- First gear of a micro servo, fixed to its motor's shaft.
- Datum: motor front face, z up. The motor's nose, 4.0 mm across, ends at z 0.6.
- Shaft: 1.0 mm, ending at z 2.3, with a flat 0.15 mm deep over its last 1.65 mm.
- Wheel to drive: 47 teeth, module 0.2, 20°, shifted -0.45, 5.7 mm away, z 0.95 to 1.55.
- Another wheel sweeps overhead at z 3.2.
- 1.9 mN m at stall, 20,000 rpm free, both directions.
- Fitted by hand, with no gauge for depth.
- The maker cannot cut teeth below module 0.3; 30,000 pieces a year.

Centres of 5.7 mm at module 0.2 make 57 teeth in all, so the pinion has ten. Shifted outward by 0.45 to match the wheel, it keeps a rim of 0.33 mm between the 1.02 mm bore and the tooth roots.

That rim is too thin to trust with a press fit. The bore is D-shaped, so the shaft's flat carries the torque, and retaining compound only has to keep the pinion on.

The bore is blind and 1.55 mm deep. Pushed home, it stops on the shaft's end, which sets the depth without a gauge: the pinion then spans z 0.75 to 2.7, clear of the nose and the wheel overhead. A 0.4 mm cap closes it.

Teeth this fine and a blind D bore both come straight from metal injection moulding. Tooth load is only about 1.9 N, so the 42CrMo4 is used as sintered.

The model, in build123d:

```python
"""Motor pinion. Its rim is too thin for a press: the shaft's flat drives it, and retaining compound keeps it on.
Here z 0 is the pinion's open end, which sits 0.75 above the motor's front face."""

import math
from collections import namedtuple
from build123d import *

UP = (Align.CENTER, Align.CENTER, Align.MIN)
LEAD_IN = 0.15
MOUTH = 0.3
Teeth = namedtuple("Teeth", "module count shift addendum thinned")
PRESSURE_ANGLE = 20
SHIFT = 0.45
MOTOR_PINION = Teeth(0.2, 10, SHIFT, 0.9, 0.01)
BOND_FIT = 0.02
MOTOR_SHAFT_D = 1.0
MOTOR_FLAT = 0.15
PINION_DEPTH, PINION_CAP = 1.55, 0.4  # the pinion's blind bore stops on the shaft's end


def polar(radius, degrees):
    return Vector(radius, 0).rotate(Axis.Z, degrees)


def mouth(bore, size=MOUTH):
    """The cone that leads a shaft into a bore from below."""
    return Cone(bore / 2 + size, bore / 2 - size, 2 * size, align=UP, mode=Mode.PRIVATE)


def tip_radius(teeth):
    return teeth.module * (teeth.count / 2 + teeth.shift + teeth.addendum)


def gear_outline(teeth, tooth_at=None, gap_at=None):
    """An involute gear with a tooth, or a gap, centred on the given angle. One arc, tangent to both flanks, is the root of each gap."""
    alpha, pitch = math.radians(PRESSURE_ANGLE), 360 / teeth.count
    base, tip = teeth.module * teeth.count / 2 * math.cos(alpha), tip_radius(teeth)
    foot = max(base, teeth.module * (teeth.count / 2 + teeth.shift - 0.85))
    thickness = math.pi / 2 + 2 * teeth.shift * math.tan(alpha) - teeth.thinned / teeth.module

    def lean(radius):
        return math.acos(min(1, base / radius))

    def half(radius):
        return math.degrees(thickness / teeth.count + math.tan(alpha) - alpha - math.tan(lean(radius)) + lean(radius))

    flank = [foot + (tip - foot) * share for share in (0, 0.15, 0.4, 0.7, 1)]
    first = tooth_at if gap_at is None else gap_at + pitch / 2
    with BuildSketch(mode=Mode.PRIVATE) as outline:
        with BuildLine():
            for k in range(teeth.count):
                at = first + k * pitch
                Spline(*[polar(r, at - half(r)) for r in flank])
                CenterArc((0, 0), tip, at - half(tip), 2 * half(tip))
                Spline(*[polar(r, at + half(r)) for r in reversed(flank)])
                TangentArc(polar(foot, at + half(foot)), polar(foot, at + pitch - half(foot)),
                           tangent=polar(-1, at + half(foot) - math.degrees(lean(foot))))
        make_face()
    return outline.sketch


def d_section(play=0.0):
    """The end of the motor's shaft; with play, the bore that takes it."""
    with BuildSketch(mode=Mode.PRIVATE) as outline:
        Circle((MOTOR_SHAFT_D + play) / 2)
        with Locations((0, (MOTOR_SHAFT_D + play) / 2 - MOTOR_FLAT)):
            Rectangle(2 * MOTOR_SHAFT_D, MOTOR_SHAFT_D, align=(Align.CENTER, Align.MIN), mode=Mode.SUBTRACT)
    return outline.sketch


with BuildPart() as pinion:
    extrude(gear_outline(MOTOR_PINION, tooth_at=90), amount=PINION_DEPTH + PINION_CAP)
    extrude(d_section(BOND_FIT), amount=PINION_DEPTH, mode=Mode.SUBTRACT)
    add(mouth(MOTOR_SHAFT_D, LEAD_IN), mode=Mode.SUBTRACT)

result = pinion.part
```
